Between two belts, a tilting tray drops scrap through the deck. This stand carries the rear end of its shaft. Datum: the shaft's axis, with x along the belts and z up; the stand's inner face is fixed.
- A flanged bush, 10 mm outside, carries the shaft at (0, 0).
- The deck's top is at z = -402. It has M6 threads at x = 23 and 73, lying 29 mm behind the inner face.
- A scrap duct passes 8.5 mm in front of the inner face; a chute wall stands 42 mm behind it.
- A side plate for the tray is fixed to the stand's rear by M5 screws at (26.6, -12.6) and (100.2, -55.1).
- The tray slopes down at 36° toward +x.
- Loads: 20 N on the bush, and 2 N sideways from parts; 1 mm of sideways give is allowed.
- Five a year.

The loads are light and the shaft is high above the deck, so a folded plate is enough: aluminium 5052-H32, 5 mm thick, which bends with an 8 mm inner radius. It is laser-cut, folded once and anodised.

The foot turns to the rear, since the duct leaves only 8.5 mm in front. It reaches 39 mm back, inside the 42 mm to the chute, with two 6.6 mm holes over the deck's threads.

The upright is 124 mm wide, from x = -11 to 113, so that both side-plate screws find metal; their M5 threads are tapped in the plate. Its top edge falls at 36° along the tray. The bush hole is reamed to 10 mm.

Sideways it is a 402 mm cantilever of about 4 N/mm, so 2 N moves the shaft by 0.5 mm.

CAD program (CadQuery, mm):

```python
"""Rear stand. The origin is on the shaft's axis, in the inner face; y is up and z points to the front."""

import math
import cadquery as cq

CLEAR = {4: 4.5, 5: 5.5, 6: 6.6, 8: 9}  # ISO 273 clearance holes


def sloped(along, above, degrees, start=(0, 0)):
    """The point that lies so far along a slope and so far above it."""
    c, s = math.cos(math.radians(degrees)), math.sin(math.radians(degrees))
    return (start[0] + along * c - above * s, start[1] + along * s + above * c)


BEARER_TOP = 600
DECK_T = 10
DECK = BEARER_TOP + DECK_T
FLAP_X, FLAP_Z, FLAP_SLOPE = 437, 1012, -36  # the shaft's axis, from the cell's left end and from the floor, and the tray's slope
BUSH_D = 10
STAND_T = 5
STAND_X = (-11, 113)
STAND_HOLES = (23, 73)
STAND_FOOT = 29
CHEEK_X = 442
CHEEK_Z = 998
CHEEK_SLOPE = -30
CHEEK_SCREWS = [(18, 12), (103, 12)]
BEND_R = 8

STAND_SCREWS = [sloped(*where, CHEEK_SLOPE, (CHEEK_X - FLAP_X, CHEEK_Z - FLAP_Z)) for where in CHEEK_SCREWS]


def stand_plate(bottom):
    """The upright of a flap stand, about the flap's axis."""
    (left, right), crest = STAND_X, (40, 12)
    shoulder = crest[1] + (right - crest[0]) * math.tan(math.radians(FLAP_SLOPE))
    return (
        cq.Workplane("XY")
        .polyline([(left, bottom), (right, bottom), (right, shoulder), crest, (left + 7, crest[1]), (left, crest[1] - 7)])
        .close()
        .extrude(-STAND_T)
        .pushPoints([(0, 0)])
        .hole(BUSH_D)
        .pushPoints(STAND_SCREWS)
        .hole(5)
    )


level = DECK - FLAP_Z
bend = BEND_R + STAND_T
foot_end = -STAND_FOOT - 10

# the folded foot, with its bend
foot = (
    cq.Workplane("YZ", origin=(STAND_X[0], 0, 0))
    .moveTo(level + 30, 0)
    .lineTo(level + bend, 0)
    .tangentArcPoint((level, -bend), relative=False)
    .lineTo(level, foot_end)
    .lineTo(level + STAND_T, foot_end)
    .lineTo(level + STAND_T, -bend)
    .tangentArcPoint((level + bend, -STAND_T), relative=False)
    .lineTo(level + 30, -STAND_T)
    .close()
    .extrude(STAND_X[1] - STAND_X[0])
)

result = (
    stand_plate(level + 20)
    .union(foot)
    .copyWorkplane(cq.Workplane("XZ", origin=(0, level, 0)))
    .pushPoints([(x, -STAND_FOOT) for x in STAND_HOLES])
    .hole(CLEAR[6], STAND_T)
)
```
